A 9 mm lead with a soft plastic jacket arches from a moving column to a plug on an instrument's rear wall. The anchor holds its fixed end upright, so that no movement reaches the plug.

Datum: the wall's outer face, on the lead's centre line, at the height of the wall's two holes.

- Wall: 2 mm sheet with two 4.5 mm holes at x = ±15, z = 0.
- The lead's axis is vertical, 24 mm off the wall. The plug below ends at z = -30.
- A clamping saddle closes on the anchor at the plane of the lead's axis. It has half of an 8.4 mm bore from z = -11 to 5, which opens with a 12 mm radius up to z = 12, and two 3.4 mm screw holes at x = ±8, z = -1.
- The lead pushes sideways with about 4 N, in any direction, at every move.
- Dilute acid splashes; 250 a year.

The block has to carry the other half of the saddle's bore, 24 mm off the wall, so it is 24 mm deep and its front face lies on the lead's axis. Lead and plug are then in line.

I mill it from black acetal, which is smooth against the jacket, takes threads and needs no mould. The two half bores of 8.4 mm squeeze the 9 mm jacket over 16 mm of length. Above that the bore opens over a 12 mm radius, so the lead bends over a curve and not over an edge.

The block is 44 mm wide, which leaves 5 mm of material outside each wall screw, and 23 mm high. Two M4 threads, 12 mm deep, come from the back and two M3 threads, 9.5 mm deep, from the front. They are 7 mm apart sideways and pass each other. Its underside stays 19 mm clear of the plug.

CAD program (CadQuery, mm):

```python
"""Lead anchor. The arch's foot on the rear wall, with half of the lead's bore and bell mouth; the saddle has the other half.

The brief's datum is the point (-6, 12, 23) here. Its x runs along y, z is up, and -x leads away from the wall.
The underside is at SADDLE_Z and the top at FOOT_BLOCK_H.
"""

import math
import cadquery as cq

LEFT = -1
RIGHT = 1
SIDES = (-1, 1)
PITCH = {3: 0.5, 4: 0.7, 5: 0.8, 6: 1}
ANCHOR_W = 44
ANCHOR_D = 24
ANCHOR_SCREW_PITCH = 30
ANCHOR_SCREW_DROP = 12
FOOT_BLOCK_H = 35
LEAD_X = -30
LEAD_Y = 12
LEAD_GRIP = 8.4
BELL_R = 12
BELL_H = 7
SADDLE_Z = 12
SADDLE_SCREWS = [(LEAD_Y + i * 8, 22) for i in SIDES]
ANCHOR_SCREWS = [(LEAD_Y + i * ANCHOR_SCREW_PITCH / 2, FOOT_BLOCK_H - ANCHOR_SCREW_DROP) for i in SIDES]


def holes(body, x, points, way, d, depth):
    """Holes at the (y, z) points into the face at x that looks along way."""
    face = cq.Workplane("YZ", origin=(x, 0, 0))
    return body.cut(face.pushPoints(points).circle(d / 2).extrude(-way * depth))


def tapped(body, x, points, way, size, depth):
    """Blind threads, drilled three pitches deeper."""
    body = holes(body, x, points, way, size, depth)
    return holes(body, x, points, way, size - PITCH[size], depth + 3 * PITCH[size])


def lead_way():
    """The bore that grips the column's lead, with the bell mouth that it bends over."""
    r, throat = LEAD_GRIP / 2, FOOT_BLOCK_H - BELL_H
    lip = (r + BELL_R - math.sqrt(BELL_R ** 2 - BELL_H ** 2), FOOT_BLOCK_H)
    return (
        cq.Workplane("XZ", origin=(LEAD_X, LEAD_Y, 0))
        .moveTo(0, SADDLE_Z)
        .lineTo(r, SADDLE_Z)
        .lineTo(r, throat)
        .tangentArcPoint(lip, relative=False)
        .lineTo(0, FOOT_BLOCK_H)
        .close()
        .revolve(360, (0, 0), (0, 1))
    )


anchor = (
    cq.Workplane("YZ", origin=(LEAD_X, LEAD_Y, (SADDLE_Z + FOOT_BLOCK_H) / 2))
    .rect(ANCHOR_W, FOOT_BLOCK_H - SADDLE_Z)
    .extrude(ANCHOR_D)
    .edges("|X")
    .fillet(3)
    .cut(lead_way())
)
anchor = tapped(anchor, LEAD_X, SADDLE_SCREWS, LEFT, 3, 9.5)
anchor = tapped(anchor, LEAD_X + ANCHOR_D, ANCHOR_SCREWS, RIGHT, 4, 12)

result = anchor
```
